Under a robot's trailer run two idle rubber belts that help it over sills. Each belt turns round a roller at either end. Design the roller's shell.

Two plastic end flanges close it. Each has a plug 52.69 mm across and 8 mm long, to be pressed in, and a rim 66 mm across that guides the belt. The flanges' inner faces are 137 mm apart. The belt is 136 mm wide and 1.5 mm thick, with ribs 2.5 mm high outside. It needs a running diameter of 55 mm, which keeps its ribs off the floor. An 8 mm axle passes through the middle, and the flanges turn on it.

When the trailer is dragged against rubble, a sharp corner can press on one roller with 500 N through the belt. Floors are dusty and sometimes damp. Eight a year.

Drawn aluminium tube already has the 55 mm running face, so the lathe only has to work on the ends.

I take a 1.5 mm wall. With 500 N in the middle of 137 mm, the bending moment is 17.1 N m over 3,280 mm³, or about 5 MPa. Strength is no issue. A sharp corner could still dent so thin a wall, and the belt between them spreads that load.

Both ends are faced to 137 mm and bored to 52.6 mm, 9 mm deep. That gives the plugs 0.09 mm of press and a true seat, which the tube's own bore would not promise. The extra millimetre of depth lets each flange come to rest on the tube's end face. At the seats 1.2 mm of wall is left.

6063 resists damp floors well enough to stay bare.

CAD program (FreeCAD, mm):

```python
"""Skid tube."""

import FreeCAD as App
import Part
from FreeCAD import Vector

SKID_W = 145
SKID_TUBE_D = 55
SKID_TUBE_WALL = 1.5
SKID_FLANGE_T = 4

SKID_TUBE_L = SKID_W - 2 * SKID_FLANGE_T
SKID_BORE_R, SKID_SEAT_R, SKID_SEAT_L = SKID_TUBE_D / 2 - SKID_TUBE_WALL, 26.3, 9

tube = Part.makeCylinder(SKID_TUBE_D / 2, SKID_TUBE_L)
bore = Part.makeCylinder(SKID_BORE_R, SKID_TUBE_L)
lower_seat = Part.makeCylinder(SKID_SEAT_R, SKID_SEAT_L)
upper_seat = Part.makeCylinder(SKID_SEAT_R, SKID_SEAT_L, Vector(0, 0, SKID_TUBE_L - SKID_SEAT_L))

result = tube.cut(bore).cut(lower_seat).cut(upper_seat).removeSplitter()
Part.show(result)
```
